- Slides in a rack's side wall: the table holds it up, and lifting the rack drops it 6 mm to shut 13 frame slots.
- Datum: table height and the channel's front wall.
- Channel: 8.5 mm deep; 44 mm wide up to 13.5 mm, 32 mm wide up to 165, 20 mm wide to the top at 182.
- Slots: seats from 32 mm at 10 mm pitch, 4.5 mm high, 6.5 mm deep. Frames are 1.2 mm thick and 296 mm round; a seated rim crosses the wall's inner face 30.9 mm back.
- One frame left 10 mm short must not free the others.
- A cover sheet at 166.5 to 168.5 mm reaches 6.3 mm into the channel and must retain the slide.
- A lower cover sheet at 11 to 13 mm ends 0.3 mm off the wall's inner face and must keep the slide's lower end in. Up to 21 mm back its edge is cut out to 4 mm off that face, so that a lug can pass.
- A spring, up to 6 N, presses down 38.5 mm back, from 10 mm height.
- It must ride up shelf edges, and a finger must be able to hold it open.
- Wet washing, no grease; 600 a year.

Running dry in a channel calls for a hard skin, so I mill the comb from 6061-T6 bar and anodise it. At 8.4 mm thick, with 0.1 mm play at each side, it slides freely.

Raised, the teeth must hide between slots: their tops lie 0.5 mm below the seats. The rear teeth are 3.8 mm high and end 0.5 mm ahead of a seated rim, bevelled to follow it. A 0.8 mm lead-in nudges home a frame that is slightly short.

A frame 10 mm short props the rear teeth after 4.5 mm of drop. A front row therefore hangs 1 mm lower, and still covers 1.0 mm of each other frame's thickness.

The upper cover's edge runs in an 8.5 mm gap in the neck. That retains the comb's upper end, and the gap's ends stop it after 6 mm down and 0.5 mm up. The lower cover's edge, 0.3 mm off the comb's face, keeps the lower end from tipping out of the channel.

The foot carries the spring. Its 30° ramps rise 6.5 mm, more than the drop, so a shelf edge lifts it. A 3 mm lug takes the finger.

The part in build123d (millimetres):

```python
"""Lock comb."""

from math import radians, tan
from build123d import *

WIDTH = 287
HEIGHT = 182
PLATE_T = 11
SPAN = WIDTH - 2 * PLATE_T
FRAME_FLATS, FRAME_PLAY = 276, 2
SLOTS = 13
PITCH = 10
FIRST_SEAT = 32
SLOT_DEPTH = (FRAME_FLATS + FRAME_PLAY - SPAN) / 2
COVER_T = 2
TOP_Z = 166.5
RIM_BEVEL, RIM_ANGLE = 1.5, 30  # lies along the rim of a seated frame
RIM_DROP = RIM_BEVEL * tan(radians(RIM_ANGLE))
LOCK_DEPTH = 8.5
NECK_W = 20
LOCK_W, LOCK_R = 32, 3.5  # between the covers the comb reaches to 0.5 before the seated frames
LOCK_PLAY, STROKE, OVERTRAVEL = 0.1, 6, 0.5
COMB_T, COMB_L = LOCK_DEPTH - LOCK_PLAY, 179.5
LUG_T, LUG_H, LUG_Z = 3, 5, 18  # holds the lock open by hand
FRONT_ROW_W, FRONT_GAP, REAR_GAP, GAP_R = 14, 5.2, 6.2, 2
LEAD_IN = 0.8  # under the rear teeth
GAP_Z = [FIRST_SEAT - OVERTRAVEL + i * PITCH for i in range(SLOTS)]  # the teeth stay just below the seats
SHOULDER_Z = GAP_Z[-1] + PITCH
KEEPER_GAP = 0.3
COVER_GAP_Z, COVER_GAP = TOP_Z - OVERTRAVEL, OVERTRAVEL + COVER_T + STROKE
GAP_DEPTH = SLOT_DEPTH + KEEPER_GAP + LOCK_PLAY  # never proud of the slots' floors
FOOT_W, FOOT_H, RAMP_ANGLE = 44, 10, 30
RAMP_H = STROKE + OVERTRAVEL
RAMP_L = RAMP_H / tan(radians(RAMP_ANGLE))


def lock_outline(channel):
    """Foot, body and neck of the comb, or of the channel that it slides in."""
    play, headroom, bottom, top = (0, LOCK_R, -FOOT_H, HEIGHT + FOOT_H) if channel else (LOCK_PLAY, 0, 0, COMB_L)
    foot, body, neck = FOOT_W - play, LOCK_W - play, NECK_W - play
    heel, shoulder = FOOT_H + headroom, SHOULDER_Z + headroom
    with BuildSketch() as outline:
        Polygon((play, top), (play, bottom + RAMP_H), (play + RAMP_L, bottom), (foot - RAMP_L, bottom), (foot, bottom + RAMP_H),
                (foot, heel), (body, heel), (body, shoulder), (neck, shoulder), (neck, top), align=None)
        fillet([step.sort_by(Axis.X, reverse=channel)[0] for step in outline.vertices().group_by(Axis.Y)[2:4]], LOCK_R)
    return outline.sketch


def rear_tooth():
    back = LOCK_W - LOCK_PLAY
    with BuildPart() as tooth:
        with BuildSketch():
            Polygon((-GAP_DEPTH, NECK_W), (0, NECK_W), (0, back - RIM_BEVEL), (-RIM_DROP, back), (-GAP_DEPTH, back), align=None)
        extrude(amount=PITCH - REAR_GAP)
        chamfer(tooth.edges().group_by(Axis.Z)[0].sort_by(Axis.X)[-2:], LEAD_IN)
    return tooth.part


tooth = rear_tooth()
with BuildPart() as comb:
    extrude(Plane.YZ * lock_outline(channel=False), amount=-COMB_T)
    with Locations((0, LOCK_PLAY, LUG_Z)):
        Box(LUG_T, NECK_W - 2 * LOCK_PLAY, LUG_H, align=Align.MIN)
    with BuildSketch(Plane.YZ), Locations((0, COVER_GAP_Z)):
        Rectangle(NECK_W, COVER_GAP, align=Align.MIN)
    extrude(amount=-SLOT_DEPTH, mode=Mode.SUBTRACT)
    # Gaps of the front row, and the ground that the rear row stands on
    with BuildSketch(Plane.YZ):
        with Locations(*[(0, z) for z in GAP_Z]):
            Rectangle(LOCK_W, FRONT_GAP, align=Align.MIN)
        with Locations((FRONT_ROW_W, GAP_Z[0])):
            RectangleRounded(LOCK_W, SLOTS * PITCH + REAR_GAP, GAP_R, align=Align.MIN)
    extrude(amount=-GAP_DEPTH, mode=Mode.SUBTRACT)
    with Locations(*[(0, 0, z + REAR_GAP) for z in GAP_Z]):
        add(tooth)

result = comb.part
```
